Design the lid over the cable entry of a small actuator: it sits on the motor's flat top, hides the wires that drop into a notch just under 14 mm wide, from 3.5 to 26 mm behind the lid's front wall, and clamps two 5.2 mm cables that people will pull on. From that front wall, the cables come in 2.9 mm either side of centre and 3.3 mm up, resting in a saddle 12.6 mm wide, 3.3 mm high and 7.7 mm long, with wings 18 mm wide from 1.75 to 5.35 mm back, and two teeth under each cable, 1.7 to 2.5 and 4.6 to 5.4 mm back; M2 holes for its screws, in 3 to 4 mm of metal, are at 8 and 24.3 mm back, 8.8 mm either side of centre. It may rise 12 mm and be 34 mm wide and 32 mm long, and we sell 5,000 actuators a year.

A lid with arches, bosses and a clamping rib is one shot in a mould, and PC-ABS is tough enough for a part that gets knocked. It is 31.5 x 22.4 x 9.2 mm with 1.6 mm walls and 1° of draft.

The rib does the gripping. It is 1.3 mm thick, 2.9 mm behind the front wall, and its arches sit 0.7 mm lower than the cables' own line, so tightening the screws squeezes the jackets into the saddle. Between and beside the arches it also holds the saddle down.

The screws stand in recesses open to the sides, with seats 5.5 mm up. An M2 x 8 then reaches about 2.4 mm into the metal, and its head stays below the lid's top. Bosses 4.8 mm wide carry the clamping force straight down to the motor, so the walls don't bow. Sides and back edge are chamfered.

The model, in FreeCAD:

```python
"""Cable cover."""

import math
import FreeCAD as App
import Part
from FreeCAD import Vector

MOULD_DRAFT = 0.6
COVER_L, COVER_W, COVER_H, COVER_SIDE_H, COVER_TOP_W, COVER_ROUND, COVER_FRONT = 31.5, 22.4, 9.2, 5.7, 17.6, 0.8, -27
COVER_SCREW_X = 8.8
COVER_SCREWS = (-35, -51.3)
RECESS_W = 5.8
COVER_SEAT = 5.5
COVER_WALL, COVER_THIN, COVER_DRAFT, COVER_HOLE_D, COVER_BOSS_D = 1.6, 1.2, 1, 2.3, 4.8
CABLE_D, CABLE_X, CABLE_Z, CABLE_PLAY = 5.2, 2.9, 3.3, 0.05
GRIP_AT, GRIP_T, GRIP, JACKET_L = 2.9, 1.3, 0.7, 9
SADDLE_W = 12.6
SADDLE_PLAY = 0.08


def slope(angle):
    return math.tan(math.radians(angle))


def prism(points, direction):
    return Part.Face(Part.makePolygon(points + points[:1])).extrude(direction)


def rounded_outline(centres, radius, z):
    """Slot (2 centres) or rounded rectangle (4), counterclockwise from the right end or the lower right corner."""
    turn = 360 / len(centres)
    arcs = [
        Part.makeCircle(radius, Vector(x, y, z), Vector(0, 0, 1), 270 + i * turn, 270 + (i + 1) * turn)
        for i, (x, y) in enumerate(centres)
    ]
    edges = []
    for arc, following in zip(arcs, arcs[1:] + arcs[:1]):
        edges.append(arc)
        edges.append(Part.makeLine(arc.valueAt(arc.LastParameter), following.valueAt(following.FirstParameter)))
    return Part.Wire(edges)


def tapered(centres, radius, z, height, draft):
    """A rounded outline drawn up from z, narrowing by the draft."""
    foot = rounded_outline(centres, radius, z)
    head = rounded_outline(centres, radius - height * slope(draft), z + height)
    return Part.makeLoft([foot, head], True, True)


COVER_HOLES = [(side * COVER_SCREW_X, COVER_FRONT - station) for station in COVER_SCREWS for side in (1, -1)]


def cover_block(inset):
    """The cover's outside, or the room so far inside it. Z is up, and Y runs back from the front wall."""
    side, top = COVER_W / 2 - COVER_SIDE_H * slope(COVER_DRAFT), COVER_TOP_W / 2
    lean = (side - top) / (COVER_H - COVER_SIDE_H)
    back = COVER_L - COVER_W / 2  # the back edge has the sides' chamfer
    roof = COVER_H - inset

    def reach(z):
        """Half the width between the chamfers' planes at height z."""
        return top + lean * (COVER_H - z) - inset * math.sqrt(1 + lean ** 2)

    radius = 0.4 if not inset else 0.8
    x = COVER_W / 2 - inset - radius
    front, rear = inset + radius, COVER_L - inset - radius
    block = tapered([(x, front), (x, rear), (-x, rear), (-x, front)], radius, 0, COVER_H + 1, COVER_DRAFT)

    across = prism(
        [
            Vector(-reach(-COVER_H), -COVER_L, -COVER_H),
            Vector(reach(-COVER_H), -COVER_L, -COVER_H),
            Vector(reach(roof), -COVER_L, roof),
            Vector(-reach(roof), -COVER_L, roof),
        ],
        Vector(0, 3 * COVER_L, 0),
    )
    top_edges = [e for e in across.Edges if e.Length > 2 * COVER_L and e.CenterOfMass.z > 0]
    across = across.makeFillet(COVER_ROUND, top_edges)

    along = prism(
        [
            Vector(-COVER_W, -COVER_L, -COVER_H),
            Vector(-COVER_W, back + reach(-COVER_H), -COVER_H),
            Vector(-COVER_W, back + reach(2 * COVER_H), 2 * COVER_H),
            Vector(-COVER_W, -COVER_L, 2 * COVER_H),
        ],
        Vector(2 * COVER_W, 0, 0),
    )
    return block.common(across).common(along)


def recesses(z, width, height):
    """Slots from the screws out through the sides, widening upwards."""
    slots = []
    for x, y in COVER_HOLES:
        outer = x + math.copysign(width, x)
        centres = [(max(x, outer), y), (min(x, outer), y)]
        slots.append(tapered(centres, width / 2, z, height, -COVER_DRAFT))
    return slots


def cable_ways(y, lift, length):
    """Both cables' ways, so far above their place."""
    return [
        Part.makeCylinder(CABLE_D / 2 + CABLE_PLAY, length, Vector(x, y, CABLE_Z + lift), Vector(0, 1, 0))
        for x in (CABLE_X, -CABLE_X)
    ]


def cover_hollow():
    """The room under the cover, with the screws' holes and the cables' arches."""
    under = COVER_SEAT - COVER_WALL
    room = cover_block(COVER_WALL)
    room = room.cut(recesses(under, RECESS_W + 2 * COVER_THIN, COVER_H))
    room = room.cut(recesses(0, COVER_BOSS_D, under))
    room = room.fuse(cable_ways(-1, 0, 1 + JACKET_L + 2)).removeSplitter()

    # the rib that grips the jackets and holds the saddle down, and the saddle's way through the front wall
    spread = COVER_H * slope(MOULD_DRAFT)
    rib = prism(
        [
            Vector(-COVER_W / 2, GRIP_AT, CABLE_Z),
            Vector(-COVER_W / 2, GRIP_AT + GRIP_T, CABLE_Z),
            Vector(-COVER_W / 2, GRIP_AT + GRIP_T + spread, CABLE_Z + COVER_H),
            Vector(-COVER_W / 2, GRIP_AT - spread, CABLE_Z + COVER_H),
        ],
        Vector(COVER_W, 0, 0),
    )
    room = room.cut(rib)
    room = room.fuse(cable_ways(GRIP_AT - 0.2, -GRIP, GRIP_T + 0.4)).removeSplitter()

    foot = SADDLE_W / 2 + SADDLE_PLAY
    head = foot - CABLE_Z * slope(COVER_DRAFT)
    saddle_way = prism(
        [
            Vector(-foot, -GRIP_AT, 0),
            Vector(foot, -GRIP_AT, 0),
            Vector(head, -GRIP_AT, CABLE_Z),
            Vector(-head, -GRIP_AT, CABLE_Z),
        ],
        Vector(0, 2 * GRIP_AT - 0.5, 0),  # ends in the room, short of the rib
    )
    room = room.fuse(saddle_way).removeSplitter()

    hole_r = COVER_HOLE_D / 2
    pins = [
        Part.makeCone(hole_r + COVER_SEAT * slope(MOULD_DRAFT), hole_r, COVER_SEAT, Vector(x, y, 0))
        for x, y in COVER_HOLES
    ]
    return room.fuse(pins).removeSplitter()


cover = cover_block(0)
cover = cover.cut(recesses(COVER_SEAT, RECESS_W, COVER_H))
cover = cover.cut(cover_hollow())

result = cover.removeSplitter()
Part.show(result)
```
